- Supports the upper end of a fixed gear pin in an aluminium servo cover, and limits how far the gear can rise.
- Datum: the cover's inner roof, z = 0, measured upward into the cover.
- Hole in the roof: 4.5 H7 to z = 3.0, then drilled slightly smaller to 3.5; 0.2 chamfer at the mouth.
- Pin end: hardened, 1.97 thick, from z = -0.8 to 1.0, with a 0.2 chamfer at its tip. It enters blind as the cover is lowered.
- Gear hub: top face at z = -0.8, about 6 across at the tooth roots, bore mouth 3.2, 800 rpm. It needs 0.1 of end float.
- Next gear's wheel, beside the hub: its tooth tips pass 3.12 from the pin's axis. Its top face is at z = -0.6, and can rise to -0.5.
- Side load at stall: 380 N.
- Greased; 1,500 a year.

The pin reaches only 1 mm into the cover, so the flange has to work as part of the bearing length. The gap to the gear is 0.8; less 0.1 of float, that makes the flange 0.7 thick. Flange and body together then hold the pin over about 1.4 mm of clean contact: 380 / (1.97 × 1.4) = 138 MPa.

I turn the bush from 42CrMo4 bar that is bought quenched and tempered, so it needs no heat treatment after reaming. Its body, 2.8 long, spreads the same load to about 37 MPa on average on the aluminium.

The flange is 6 across, which matches the hub face that may touch it. It can't be much wider: the next gear's teeth reach above its lower face and pass it with only 0.12 to spare. The bore is 2, with a small 0.1 chamfer that works with the pin's own chamfer when the cover comes down; a larger one would shorten the contact.

The body is turned to 4.53 js7, so it stays tight in the H7 hole, and is chamfered at its inner end.

The part in CadQuery (millimetres):

```python
"""Bell bush, drawn upside down: z = 0 is the cover's inner roof, and the body points to -z.

ROOF_Z and PINION_2_Z are heights in the closed servo, from its underside.
"""

import cadquery as cq

LEAD_IN = 0.3
TURNED_PRESS = 0.03  # the body is turned so much thicker than its hole
END_FLOAT = 0.1
PINION_2_Z = 44.6
PINION_2_H = 4.7
CENTRE_BORE = 3.5
CENTRE_END_D = 2.5
BELL_END_D = 2
FLANGE_T = 0.4
DECK_BUSH_D, DECK_BUSH_L, DECK_FLANGE_D = 5.5, 3.7, 7
ROOF_Z = 50.1
BUSH_L, CENTRE_BUSH_D, CENTRE_FLANGE_D, BELL_BUSH_D, BELL_FLANGE_D = 2.8, 7, 8.5, 4.5, 6
PIN_LEAD = 0.1  # it adds to the chamfer of the pin
BELL_FLANGE_T = ROOF_Z - PINION_2_Z - PINION_2_H - END_FLOAT


def half_section(*corners):
    """Half the section of a round piece, from (diameter, z) corners."""
    return cq.Workplane("XZ").polyline([(d / 2, z) for d, z in corners]).close()


def bush(bore, lead, seat_d, length, flange_d, flange_t):
    """A flanged bush: the flange stands on z = 0, and the body is pressed in below."""
    body = seat_d + TURNED_PRESS
    return half_section(
        (bore, -length), (body - 2 * LEAD_IN, -length), (body, LEAD_IN - length), (body, 0), (flange_d, 0), (flange_d, flange_t),
        (bore + 2 * lead, flange_t), (bore, flange_t - lead)).revolve(360, (0, 0, 0), (0, 1, 0))


BUSHES = {
    "deck": (CENTRE_BORE, LEAD_IN, DECK_BUSH_D, DECK_BUSH_L, DECK_FLANGE_D, FLANGE_T),
    "centre": (CENTRE_END_D, PIN_LEAD, CENTRE_BUSH_D, BUSH_L, CENTRE_FLANGE_D, FLANGE_T),
    "bell": (BELL_END_D, PIN_LEAD, BELL_BUSH_D, BUSH_L, BELL_FLANGE_D, BELL_FLANGE_T),
}

result = bush(*BUSHES["bell"])
```
